- Hangs a drone's 4.8 kg battery between two side decks; the pack slides in from above.
- Datum: top of the decks (z = 0), the pack's centre (x = 0 forward, y = 0).
- Pack: 70 mm in x, 158 mm in y, underside at z = -145.5, resting on a frame of 3 mm foam, 8 mm wide and open over 50 x 138 mm in the middle.
- Two guide rails, one at each end of the pack, have their backs at y = ±82 and M3 threads at x = 0, z = -126.5 and -27.5.
- Deck bolts at x = -8 and 32, y = ±109, each in a 9 mm steel sleeve with an 11.5 mm head, whose underside is 1.9 mm above the deck. The decks begin at y = ±87.
- Behind, a wall stands at x = -24 beyond y = ±85, and at x = -38 between.
- Two 9 mm power leads, one above the other, pass outside the left end at x = 33, z = -107.5, and need tying there.
- Load: 155 N down, at full thrust with an empty spray tank.
- Rain must drain. 1,500 a year.

The tray is a strap under the pack with a flange on each deck: one strip of 1.9 mm 5052 with four bends. Laser cutting and bending need no tool of their own. It is 73 mm wide and 164 mm inside, so the rails lie flat on its ends.

Nine slots drain the floor and save weight. They leave 49 mm of metal at the middle. If the load were spread evenly and the ends free to turn, 155 N over 164 mm would give 3.2 N m and 108 MPa, below the sheet's yield of about 190. Two windows in each end lighten it further.

The flanges start at x = -16, since their bends would otherwise run into the wall behind. Their 9.7 mm holes pass the steel sleeves, which take the bolts' clamp; the sleeves' heads hold the sheet down. Two small slots in the left end take a cable tie round the leads. As the leads lie against cut edges, the part is tumbled before it is anodised.

The model, in build123d:

```python
"""Battery tray. The top of the decks is at z = 472.55 here, and the pack's centre at x = -122, y = 0."""

import math
from build123d import *

CLEAR = {3: 3.4, 4: 4.5, 5: 5.5, 6: 6.6}  # clearance holes
ARM_Z = 450
BEAM_H = 38.1
BEAM_Y = 109
BEAM_BOLT_X = (90, 130)
BEAM_TOP = ARM_Z + BEAM_H / 2
DECK_T = 3.5
RIM_Z = 488
DECK_Z = BEAM_TOP + DECK_T
LIMITER_D = 9
BATTERY_X = -122
BATTERY_Z = 327
TRAY_T, TRAY_BEND, TRAY_IN, TRAY_X, TRAY_FLANGE = 1.9, 2, 82, (-156, -83), (-138, 119)
TRAY_SLOT, TRAY_SLOT_X, TRAY_SLOT_Y, TRAY_WINDOW = (34, 8), (-140, -120, -100), (-48, 0, 48), (16, 90, 385)
TRAY_WINDOW_X, TRAY_NOTCH_Z = (-141, -103), 462
TIE_X = -89
TIE_Z = 365
TIE_T = 1.2
MAIN_LEAD_D = 9
PAD_T = 3
TRAY_Z = BATTERY_Z - PAD_T  # upper face of its floor
RAIL_SCREW_Z = (346, 445)


def sides(points):
    """The points, each with its mirror image on the right side."""
    return [(x, s * y) for x, y in points for s in (1, -1)]


def turns(corners):
    """Each corner, anticlockwise, with the directions in which the outline comes and goes."""
    if sum(a[0] * b[1] - a[1] * b[0] for a, b in zip(corners, corners[1:] + corners[:1])) < 0:
        corners = corners[::-1]
    at = [Vector(x, y) for x, y, _ in corners]
    return [(p, (p - at[k - 1]).normalized(), (at[(k + 1) % len(at)] - p).normalized(), corners[k][2]) for k, p in enumerate(at)]


def outline(corners):
    """The face inside an outline."""
    arcs = []
    for p, come, go, r in turns(corners):
        run = r * math.tan(math.radians(come.get_angle(go)) / 2)
        arcs.append((p - come * run, p + (go - come).normalized() * (math.hypot(r, run) - r), p + go * run, r))
    edges = []
    for (a, mid, b, r), following in zip(arcs, arcs[1:] + arcs[:1]):
        edges += ([Edge.make_three_point_arc(a, mid, b)] if r else []) + [Edge.make_line(b, following[0])]
    return Face(Wire(edges))


def oblong(x0, x1, y0, y1, r=0):
    return outline([(x0, y0, r), (x1, y0, r), (x1, y1, r), (x0, y1, r)])


def discs(points, d):
    return [Pos(x, y) * Face(Wire.make_circle(d / 2)) for x, y in points]


def pad(faces, z0, z1, draft=0, mode=Mode.ADD, plane=Plane.XY):
    """Extrudes from z0, where the faces are true to size, to z1; they narrow by the draft on the way."""
    faces, over = faces if isinstance(faces, list) else [faces], Rot(180 * (z1 < z0), 0, 0)
    prisms = [extrude(f if z1 > z0 else -f.mirror(Plane.XZ), amount=abs(z1 - z0), taper=draft, mode=Mode.PRIVATE) for f in faces]
    return add([plane.offset(z0).location * over * p.solid() for p in prisms], mode=mode)


def pocket(faces, z0, z1, draft=0, plane=Plane.XY):
    return pad(faces, z0, z1, draft, Mode.SUBTRACT, plane)


ACROSS = Plane(origin=(0, 0, 0), x_dir=(0, 0, 1), z_dir=(0, 1, 0))  # sketch (z, x), extrude along y; Plane.YZ extrudes along x


def bent(path, t, r):
    """The section of a sheet t thick along a path of its middle line, bent with the inside radius r."""
    at, walls = [Vector(*p) for p in path], ([], [])
    for k, p in enumerate(at):
        come, go = (p - at[k - 1] if k else at[1] - p).normalized(), (at[k + 1] - p if k < len(at) - 1 else p - at[k - 1]).normalized()
        left, bend = Vector(-come.Y - go.Y, come.X + go.X) * (t / 2 / (1 + come.dot(go))), come.cross(go).Z
        for wall, s in zip(walls, (1, -1)):
            wall.append(((p + left * s).X, (p + left * s).Y, abs(bend) > 1e-6 and r + t * (bend * s < 0)))
    return outline(walls[0] + walls[1][::-1])


TRAY_HALF = [(TRAY_IN + TRAY_T / 2, TRAY_Z - TRAY_T / 2), (TRAY_IN + TRAY_T / 2, DECK_Z + TRAY_T / 2), (TRAY_FLANGE[1], DECK_Z + TRAY_T / 2)]
TIE_REACH = MAIN_LEAD_D + 0.5 + TIE_T
TRAY_PATH = [(-y, z) for y, z in TRAY_HALF[::-1]] + TRAY_HALF

with BuildPart() as tray:
    pad(bent(TRAY_PATH, TRAY_T, TRAY_BEND), *TRAY_X, plane=Plane.YZ)
    pocket(oblong(TRAY_X[0], TRAY_FLANGE[0], -130, 130), TRAY_NOTCH_Z, RIM_Z)
    pocket([oblong(x - TRAY_SLOT[1] / 2, x + TRAY_SLOT[1] / 2, y - TRAY_SLOT[0] / 2, y + TRAY_SLOT[0] / 2, 3) for x in TRAY_SLOT_X for y in TRAY_SLOT_Y], TRAY_Z, TRAY_Z - TRAY_T)
    w, h, z = TRAY_WINDOW
    pocket([oblong(z - h / 2, z + h / 2, x - w / 2, x + w / 2, 5) for x in TRAY_WINDOW_X], -90, 90, plane=ACROSS)
    pocket(discs([(z, BATTERY_X) for z in RAIL_SCREW_Z], CLEAR[3]), -90, 90, plane=ACROSS)
    pocket([oblong(z - 1.2, z + 1.2, TIE_X - 2.4, TIE_X + 2.4, 0.5) for z in (TIE_Z - TIE_REACH, TIE_Z + TIE_REACH)], 0, 90, plane=ACROSS)
    pocket(discs(sides([(-x, BEAM_Y) for x in BEAM_BOLT_X]), LIMITER_D + 0.7), DECK_Z, RIM_Z)

result = tray.part
```
